A child starts and pauses a drawing toy with the big button in the middle of its domed top. This part passes the press to a switch on the board below.

Take z = 0 on the button's axis, 9 mm under the dome's crown. The dome is a sphere of radius 170 there. The hole through it is 20.9 mm at the top and 21.1 mm at z = 0.4, where its guide tube ends; the tube is 23.8 mm across outside. A key rib 1.2 mm thick hangs in front of the hole, from y = −10.9 to −14.3 and down to z = −2.5.

The switch's stem is 3.4 mm across, its top is at z = −3.4, and it moves 0.3 mm at 1.6 N. The button must not fall out or turn, and should sit slightly below the dome. It is put in from inside, before the board. 100,000 a year.

An ABS moulding, open underneath so that it comes straight off its core.

The cap tapers with the hole, from 20.7 mm at the bottom to 20.5 mm at the top, which leaves 0.2 mm all round. Its top follows the dome on a sphere of radius 169, so it lies 1 mm below the dome everywhere, with a 0.5 mm edge radius.

A flange 23.4 mm across and 1.2 mm thick cannot pass the hole. Its top is at z = 0, so the button can float 0.4 mm before it meets the guide tube. That lets it rest on the switch without pressing it. A notch 1.8 mm wide in the flange takes the 1.2 mm key rib and stops it turning.

The wall is about 1.45 mm and the roof 1.8 mm. From the roof a 2.4 mm pin reaches down to z = −3.4, where it meets the stem on its axis.

The model, in build123d:

```python
"""Large button."""

from math import radians, sqrt, tan
from build123d import *

CORE_DRAFT = 0.6
RIB = 1.4
HEIGHT = 122
DOME_ARCS = [(170, 9.3), (27.7, 57.4), (50.5, 21.8)]  # radius and sweep, from the crown down to the flank
LARGE_BUTTON_D = 20.6
BUTTON_SINK = 1
BUTTON_WALL = 1.4
BUTTON_SEAT_Z = 113
BUTTON_FLANGE = 1.2
SWITCH_H = 5
BOARD_T = 1.6
MAIN_Z = 103
SWITCH_Z = MAIN_Z + BOARD_T
ON_FLOOR = (Align.CENTER, Align.CENTER, Align.MIN)


def post(places, d, root, tip, mode=Mode.ADD, draft=CORE_DRAFT):
    """Round bosses, or cored holes, d across at the tip and drafted toward the root."""
    wide = d + 2 * abs(tip - root) * tan(radians(draft))
    with Locations([(x, y, min(root, tip)) for x, y in places]):
        Cone(*((wide / 2, d / 2) if tip > root else (d / 2, wide / 2)), abs(tip - root), align=ON_FLOOR, mode=mode)


def on_crown(x, y=0):
    """The plane that touches the dome's crown above x, y."""
    radius = DOME_ARCS[0][0]
    normal = Vector(x, y, sqrt(radius**2 - x**2 - y**2))
    return Plane(normal + (0, 0, HEIGHT - radius), x_dir=(normal.Z, 0, -x), z_dir=normal)


x = 0
d = LARGE_BUTTON_D

crown = (-x, 0, HEIGHT - DOME_ARCS[0][0] - BUTTON_SEAT_Z)
top = HEIGHT - BUTTON_SEAT_Z + 1
with BuildPart() as room:
    post([(0, 0)], d - 2 * BUTTON_WALL - 0.2, -BUTTON_FLANGE, top)
    with Locations(crown):
        Sphere(DOME_ARCS[0][0] - BUTTON_SINK - 1.8, rotation=(90, 0, 0), mode=Mode.INTERSECT)
with BuildPart() as cap:
    post([(0, 0)], d - 0.1, 0, top)
    with Locations(crown):
        Sphere(DOME_ARCS[0][0] - BUTTON_SINK, rotation=(90, 0, 0), mode=Mode.INTERSECT)
    fillet(cap.faces().sort_by(Axis.Z)[-1].edges(), 0.5)
    post([(0, 0)], d + 2 * RIB, -BUTTON_FLANGE, 0)
    with Locations([(0, side * (d / 2 + 1.4), 0) for side in ((1, -1) if x else (-1,))]):
        Box(1.8, 2, 3 * BUTTON_FLANGE, mode=Mode.SUBTRACT)
    add(room.part, mode=Mode.SUBTRACT)
    post([(0, 0)], 2.4, on_crown(x).origin.Z - BUTTON_SEAT_Z - BUTTON_SINK - 1, SWITCH_Z + SWITCH_H - BUTTON_SEAT_Z)

result = cap.part
```
